- Upright at each corner of a welded bench section that carries a vacuum tunnel and its electronics racks.
- Heights from the floor: lower end at 95 mm, upper end at 735 mm, where a sheet top lies flat across posts and rails.
- Rails 50.8 mm square butt against two adjacent sides, centred at 120.4 and 709.6 mm. Their outer faces must lie flush with the post's.
- Flat strips 4.76 mm thick, which hold the panels, are welded to its sides with their fronts 10 mm behind the post's outer face.
- A levelling foot enters the lower end; its insert is bought to suit.
- Load: bench and tunnel weigh about 850 kg (estimate). If one section takes half and rocks on two diagonal posts, each carries 425 × 9.81 / 2 = 2.1 kN.
- Dry laboratory, indoors.
- 48 a year.

Rails must meet this post flush on two sides and a foot must go up inside it, so it is a square tube of the rails' own size, 50.8 mm. S235 is cheap and welds easily, and indoors a powder coat on the finished frame is protection enough.

The post is only sawn: 640 mm long, from 95 to 735 mm, with square ends. The upper end then lies level with the rails under the sheet top, and the lower end sits squarely on the foot.

The wall is 3 mm. Strength doesn't decide it, as 2,100 N on 561 mm² is under 4 MPa; it gives the MIG welds of rails and strips enough metal not to burn through. The outer corners have a 4 mm radius, so the panel strips, which start 10 mm back, land on flat metal.

CAD program (FreeCAD, mm):

```python
"""Bench corner post, upright; z = 0 is its lower end, 95 mm above the floor."""

import FreeCAD as App
import Part
from FreeCAD import Vector

TUBE, TUBE_WALL, TUBE_R = 50.8, 3, 4
BENCH_Z0 = 95
BENCH_Z1 = 735


def rounded_bar(size, r, length):
    bar = Part.makeBox(size, size, length, Vector(-size / 2, -size / 2, 0))
    upright = [e for e in bar.Edges if abs(e.CenterOfMass.z - length / 2) < 1e-6]
    return bar.makeFillet(r, upright)


def frame_tube(length, wall=TUBE_WALL, r=TUBE_R):
    outside = rounded_bar(TUBE, r, length)
    inside = rounded_bar(TUBE - 2 * wall, r - wall, length)
    return outside.cut(inside)


def make_bench_corner_post():
    return frame_tube(BENCH_Z1 - BENCH_Z0)


result = make_bench_corner_post()
Part.show(result)
```
